At the tip of each drone arm, one part must hold the motor on the tube and house its speed controller. Datum: the motor's axis where it meets the tube's axis at a right angle; x points outward.

The tube is 25 mm outside and ends at x = −25. It has a 3.1 mm hole in its underside at x = −40, which should fix the motor upright. A separate cap closes over the tube from above, with four M2.5 screws at x = −53 and −28, y = ±16.

A thin plate and the motor lie on top, in the plane of the tube's axis. Four M3 screws come up from below on a 25 mm circle, at 45° to the arm.

The controller is 38 mm across and 5.4 mm high, with 6.4 mm holes at the motor screws. Only its socket for the motor's plug, at x = 12.8, is higher: 7.8 mm, the top 2 mm of it in a slot through the plate. It sheds heat through its flat underside. Three leads reach it from the tube.

Thrust is 23 N upward and torque 0.47 N·m. Keep it light: it sits at the end of a long arm. 800 a year.

The controller's heat settles the material: 6061-T6, milled in one piece with the pod, so the floor under the controller is the cooler. That floor is 1.2 mm thick.

The pod is 42 mm across and 7 mm deep with 1.5 mm walls, which leaves a pocket 39 mm wide and 5.8 mm deep. Four 6 mm bosses take the motor screws, so tightening them doesn't squeeze the controller. A channel 14 mm wide lets the leads in from the tube.

The inboard end is the lower half of the clamp, 35 mm long, with 5 mm flanges threaded M2.5. Under the tube 2 mm of metal remains, threaded M3 at x = −40. A short screw there enters the tube's hole and stops it turning.

The neck between clamp and pod is 27 mm wide, with a solid 6.4 mm wall at each side of the channel. Thrust bends it with 23 N × 23 mm = 0.53 N·m, under 5 MPa.

The model, in FreeCAD:

```python
"""Motor mount. The clamp's lower half, and the pod that holds the controller under the motor."""

import math
import FreeCAD as App
import Part
from FreeCAD import Vector

CLEAR = {2.5: 2.9, 3: 3.4}
X = Vector(1, 0, 0)
Z = Vector(0, 0, 1)
sin = lambda degrees: math.sin(math.radians(degrees))
cos = lambda degrees: math.cos(math.radians(degrees))
polar = lambda r, angle: (r * cos(angle), r * sin(angle))
square = lambda r: [polar(r, 45 + 90 * k) for k in range(4)]
at_z = lambda spots, z: [(x, y, z) for x, y in spots]
TUBE_D = 25
TUBE_L = 380
TUBE_FROM = 3
MOTOR_X = 408
CLAMP_FROM = -58
CLAMP_TO = -23
CLAMP_H = 14.5
CLAMP_FLANGE = 5
CLAMP_W = 38
CLAMP_SIDE, CLAMP_CROWN, CLAMP_BORE = 13.4, 7, TUBE_D + 0.02
TUBE_END = TUBE_FROM + TUBE_L - MOTOR_X
CLAMP_HOLES = [(x, y) for x in (-53, -28) for y in (-16, 16)]
MOUNT_PIN_X = -40
POD_D, POD_H, POD_WALL, POD_FLOOR, POD_BOSS, POD_WAY = 42, 7, 1.5, 1.2, 6, 14
MOTOR_HOLES = square(12.5)  # four M3 on a 25 mm circle


def mirrored(half):
    """The points of an outline that is symmetric about its second axis."""
    return half + [(-p[0], *p[1:]) for p in half[::-1]]


def holes(spots, way, d, depth):
    return [Part.makeCylinder(d / 2, depth, Vector(*p), way) for p in spots]


def clamp_section(side, start):
    """Half of the tube clamp, above (1) or below (-1) the tube's axis."""
    half = [(CLAMP_W / 2, start), (CLAMP_W / 2, CLAMP_FLANGE), (CLAMP_SIDE, CLAMP_FLANGE), (CLAMP_SIDE, CLAMP_H - CLAMP_SIDE + CLAMP_CROWN), (CLAMP_CROWN, CLAMP_H)]
    points = [Vector(CLAMP_FROM, y, side * z) for y, z in mirrored(half)]
    return Part.Face(Part.makePolygon(points + points[:1]))


clamp = clamp_section(-1, 0).extrude(X * (CLAMP_TO - CLAMP_FROM))

pod = Part.makeCylinder(POD_D / 2, POD_H, Vector(0, 0, -POD_H))
neck = Part.makeBox(-CLAMP_TO, 2 * CLAMP_SIDE, POD_H, Vector(CLAMP_TO, -CLAMP_SIDE, -POD_H))
pod = pod.fuse(neck).removeSplitter()
corners = [
    e for e in pod.Edges
    if e.BoundBox.ZLength > POD_H / 2 and CLAMP_TO + 1 < e.CenterOfMass.x < 0
]
pod = pod.makeFillet(3.2, corners)

mount = clamp.fuse(pod).removeSplitter()
mount = mount.cut(holes([(TUBE_END, 0, 0)], -X, CLAMP_BORE, TUBE_END - CLAMP_FROM))

depth = POD_H - POD_FLOOR
pocket = Part.makeCylinder(POD_D / 2 - POD_WALL, depth, Vector(0, 0, -depth))
wire_way = Part.makeBox(3 - TUBE_END, POD_WAY, depth, Vector(TUBE_END - 3, -POD_WAY / 2, -depth))
pocket = pocket.fuse(wire_way).removeSplitter()
pocket = pocket.cut(holes(at_z(MOTOR_HOLES, 0), -Z, POD_BOSS, depth))
mount = mount.cut(pocket)

mount = mount.cut(
    holes(at_z(MOTOR_HOLES, 0), -Z, CLEAR[3], POD_H)
    + holes(at_z(CLAMP_HOLES, 0), -Z, 2.5, CLAMP_FLANGE)
    + holes([(MOUNT_PIN_X, 0, 0)], -Z, 3, CLAMP_H)
)

result = mount.removeSplitter()
Part.show(result)
```
